On the front of a card wallet, an elastic strap presses folded banknotes against the face. The strap needs a stiff piece that spreads its pressure and that a finger can lift.

Requirements:
- It stays on the strap without tools or fasteners, but can be slid along it. The strap is 24 mm wide and 0.8 mm thick, and its ends are still free when the two are put together.
- The strap is anchored to the wallet about 36 mm either side of the middle, and falls to its anchors at 14° to the face.
- The strap's sewn ends begin 29.3 mm from the middle; the piece must stay between them.
- The notes measure 68 × 40 mm.
- A finger under its middle pulls it outward with 15 N; it must not bend for good.
- It rubs on cloth and skin, so no edge may be sharp.
- 20,000 are needed a year.

Two slots let the strap pass behind the middle and out over a bar at each end, which holds the plate and still lets it slide. Each slot is 29.5 × 2.7 mm, with ample room for a 24 mm strap.

The end bars are the weak place. At 14° a 15 N pull puts 7.5 / sin 14° = 31 N in the strap. It climbs through the slot at about 52°, so it presses each bar toward the face with 31 × (sin 52° + sin 14°) = 32 N and outward with 31 × (cos 14° − cos 52°) = 11 N. Taken as simply supported and loaded over the strap's 24 mm, a bar 2.7 mm wide and 1.2 mm thick, with its edges rounded by 0.25 mm, sees 32 × (29.5 − 12) / 4 / 0.62 + 11 × (29.5 − 12) / 4 / 1.39 = 260 MPa. Aluminium 6061-T6 yields at about 275 MPa.

At 20,000 a year a compound die pays: it pierces and blanks the plate from strip, and no bar is narrower than 1.5 thicknesses. Tumbling rounds the edges, and anodising follows. The edges of both faces are rounded by 0.25 mm; with only the outer face's rounded, those of the back, where the finger lifts and the strap bends through the slots, would be square and miss the need. The plate is 57.5 × 35 mm, with a 24 mm waist.

The part in CadQuery (millimetres):

```python
"""Cash plate."""

import cadquery as cq

PLATE_L, PLATE_H, PLATE_T, PLATE_R, PLATE_BLEND = 57.5, 35, 1.2, 1.5, 0.25
WAIST_H, WAIST_L = 24, 49
SLOT_X, SLOT_W, SLOT_H, SLOT_R = 24.7, 2.7, 29.5, 0.7

waist_depth = (PLATE_H - WAIST_H) / 2
waist_r = WAIST_L**2 / (8 * waist_depth) + waist_depth / 2

waists = (
    cq.Workplane("XY")
    .rarray(1, WAIST_H + 2 * waist_r, 1, 2)
    .circle(waist_r)
    .extrude(PLATE_T)
)
slots = (
    cq.Workplane("XY")
    .rarray(2 * SLOT_X, 1, 2, 1)
    .rect(SLOT_W, SLOT_H)
    .extrude(PLATE_T)
    .edges("|Z")
    .fillet(SLOT_R)
)
plate = (
    cq.Workplane("XY")
    .rect(PLATE_L, PLATE_H)
    .extrude(PLATE_T)
    .cut(waists)
    .edges("|Z")
    .fillet(PLATE_R)
    .cut(slots)
    .faces("|Z")
    .edges()
    .fillet(PLATE_BLEND)  # rounded by the die and by tumbling
)

result = plate
```
